- The lever of a foot pedal that opens a launcher's release hook.
- It works in a 30 mm gap between two fixed plates. Datum: its pivot; x aft, z up, pedal at rest.
- Pivot: a steel hub, 22 mm across and 29.4 mm long, fixed in the lever.
- Link to the hook: 6 mm pin at (−36, −17), the link lying against one face.
- Safety pin: 10 mm, through at (−78, −8).
- Foot peg: M8 screw at (−95, −40). Spring stud: M6 screw at (−112, 23).
- Swing: 13° down. At the end, the peg itself rests on a fixed plate, 17 mm from the lever's middle.
- Load: 800 N of foot, 80 mm out to the side from the lever's middle.
- Mud and rain; 40 a year.

The foot stands well to one side, so the lever is twisted more than bent. With the peg resting on the fixed plate, the torque is 800 N × (80 − 17) mm = 50 N·m. With the safety pin in, the peg is held clear of that rest, and a foot on the locked pedal twists the lever harder: 800 N × 80 mm = 64 N·m.

A laser-cut plate 8 mm thick takes this. At its narrowest, about 36 mm at the hub's edge, the shear stress is 3.5 × 64,000 / (36 × 8²) = 97 MPa, under half of the 205 MPa at which S355 yields in shear. (The factor is 3 only for much thinner strips.) That steel also welds without preheating, which matters because the hub is welded in.

The outline is a triangle through pivot, peg and stud, grown by 14 mm all round, so every hole has metal about it. Round the hub it widens to a 34 mm circle, which leaves a 6 mm ring for the weld. The hub's hole is 22.2 mm, so the hub slips in by hand. In 8 mm of plate that play lets it lean by 1.4°, or 2.6 mm at the peg, so it must be clamped square for welding.

The safety pin and link holes have 0.3 mm of play, so that both pins go in by hand when dirty.

The part in build123d (millimetres):

```python
"""Pedal lever, drawn lying flat: pivot at the origin, x aft, y up once fitted, and z through the plate from one face."""

import math
from build123d import *

CLEAR = {2.5: 2.9, 3: 3.4, 4: 4.5, 5: 5.5, 6: 6.6, 8: 9}  # clearance holes
HOOK_T = 8
HUB_D = 22
PEDAL_LINK = (-36, -17)
PEDAL_PEG = (-95, -40)
PEDAL_STUD = (-112, 23)
PEDAL_LOCK = (-78, -8)
LOCK_D = 10
PIN_D = 6
COLLAR_D = 28


def sin(a):
    return math.sin(math.radians(a))


def tan(a):
    return math.tan(math.radians(a))


def outline(corners):
    """A face in XY through corners (x, y) or (x, y, radius)."""
    if sum(a[0] * b[1] - a[1] * b[0] for a, b in zip(corners, [*corners[1:], corners[0]])) < 0:
        corners = corners[::-1]
    turns = []
    for a, b, c in zip([corners[-1], *corners], corners, [*corners[1:], corners[0]]):
        at = Vector(*b[:2])
        back, on = (Vector(*a[:2]) - at).normalized(), (Vector(*c[:2]) - at).normalized()
        r, half = (b[2] if len(b) > 2 else 0), back.get_angle(on) / 2
        turns.append([at + back * (r / tan(half)), at + (back + on).normalized() * (r / sin(half) - r), at + on * (r / tan(half))] if r else [at])
    edges = []
    for turn, following in zip(turns, [*turns[1:], turns[0]]):
        edges += [Edge.make_three_point_arc(*turn)] if len(turn) > 1 else []
        edges += [Edge.make_line(turn[-1], following[0])] if (turn[-1] - following[0]).length > 1e-6 else []
    return Face(Wire(edges))


def holes(places, d):
    with Locations(*places):
        Circle(d / 2, mode=Mode.SUBTRACT)


with BuildPart() as lever:
    with BuildSketch():
        add(outline([(0, 0), PEDAL_STUD, PEDAL_PEG]))
        offset(amount=COLLAR_D / 2)
        Circle(HUB_D / 2 + 6)
        holes([(0, 0)], HUB_D + 0.2)
        holes([PEDAL_LINK], PIN_D + 0.3)
        holes([PEDAL_LOCK], LOCK_D + 0.3)
        holes([PEDAL_PEG], CLEAR[8])
        holes([PEDAL_STUD], CLEAR[6])
    extrude(amount=HOOK_T)

result = lever.part
```
